- Leads one end of a contactor's 230 V coil out of the housing to a push-on connector.
- Current: 0.1 A held, about 1.2 A for a moment at each closing (estimate).
- Datum: the bobbin's front flange; y from the coil's axis toward the outlet, mm.
- Bobbin: a plastic peg of 2 diameter at y 15.5, melted over after fitting.
- Coil lead: 0.25 wire in a 0.9 sleeve, coming through the flange and crossing at y 7.2, 3.9 above it. It is hooked on and soldered.
- Way out: a channel 5 wide and 0.8 deep, level with the flange. The housing shuts it from above and ends at y 52.
- Connector: standard 4.8 x 0.8 receptacle.
- A moving leg sweeps the space up to y 4.
- Four per panel, 8,000 a year, in air at 53 °C.

Both ends of this part are given: a standard 4.8 x 0.8 mm tab outside, a solder joint inside. One strip of that section does both jobs. It runs from y 10 to y 60, so 8 mm stands out of the housing for the receptacle.

The inner end turns up 6 mm as a tag. Its 1 mm eye sits 3.9 mm above the flange, level with the lead, so the wire is hooked through before soldering and the hot joint stays off the plastic. At y 10 the tag is also 6 mm clear of the moving leg.

A 2.2 mm hole takes the peg. Beside it 2.6 x 0.8 mm of brass remains, and 1.2 A through 2.1 mm² is only 0.6 A/mm².

Brass is springy enough for a plug-on tab and blanks well. At 8,000 a year one die pierces, blanks and bends it. Tin plating lets it solder easily and keeps the tab from tarnishing.

CAD program (FreeCAD, mm):

```python
"""Coil terminal. A 4.8 x 0.8 tab (IEC 61210). Its inner end turns up as a solder tag, with the flange between it and the winding."""

import math

import FreeCAD as App
import Part
from FreeCAD import Vector

STAKE_PLAY = 0.2
TAB, TAB_THICK, TAB_PEG, TAB_PEG_Y, TAB_END = 4.8, 0.8, 2, 15.5, 60
TAG, TAG_Y, TAG_EYE, TAG_EYE_Z = 6, 10, 1, 3.9

# Section of the bent strip, on the tab's left side
side = -TAB / 2
inner = TAB_THICK
outer = inner + TAB_THICK
bend_y, bend_z = TAG_Y + outer, outer


def bend(radius):
    """Quarter arc from the tag down to the tab, about the centre of the bend."""
    mid = radius * math.sqrt(0.5)
    return Part.Arc(
        Vector(side, bend_y - radius, bend_z),
        Vector(side, bend_y - mid, bend_z - mid),
        Vector(side, bend_y, bend_z - radius),
    ).toShape()


def line(start, end):
    return Part.LineSegment(Vector(side, *start), Vector(side, *end)).toShape()


section = Part.Wire([
    line((TAG_Y, TAG), (TAG_Y, bend_z)),
    bend(outer),
    line((bend_y, 0), (TAB_END, 0)),
    line((TAB_END, 0), (TAB_END, TAB_THICK)),
    line((TAB_END, TAB_THICK), (bend_y, TAB_THICK)),
    bend(inner),
    line((TAG_Y + TAB_THICK, bend_z), (TAG_Y + TAB_THICK, TAG)),
    line((TAG_Y + TAB_THICK, TAG), (TAG_Y, TAG)),
])
terminal = Part.Face(section).extrude(Vector(TAB, 0, 0))

# Upright edges at the tab's tip
tip = [e for e in terminal.Edges if e.CenterOfMass.y > TAB_END - 0.01 and e.Length < TAB / 2]
terminal = terminal.makeChamfer(0.8, tip)

peg_hole = Part.makeCylinder((TAB_PEG + STAKE_PLAY) / 2, 3 * TAB_THICK, Vector(0, TAB_PEG_Y, -TAB_THICK))
eye = Part.makeCylinder(TAG_EYE / 2, 3 * TAB_THICK, Vector(0, TAG_Y - TAB_THICK, TAG_EYE_Z), Vector(0, 1, 0))
terminal = terminal.cut(peg_hole).cut(eye)

result = terminal
Part.show(result)
```
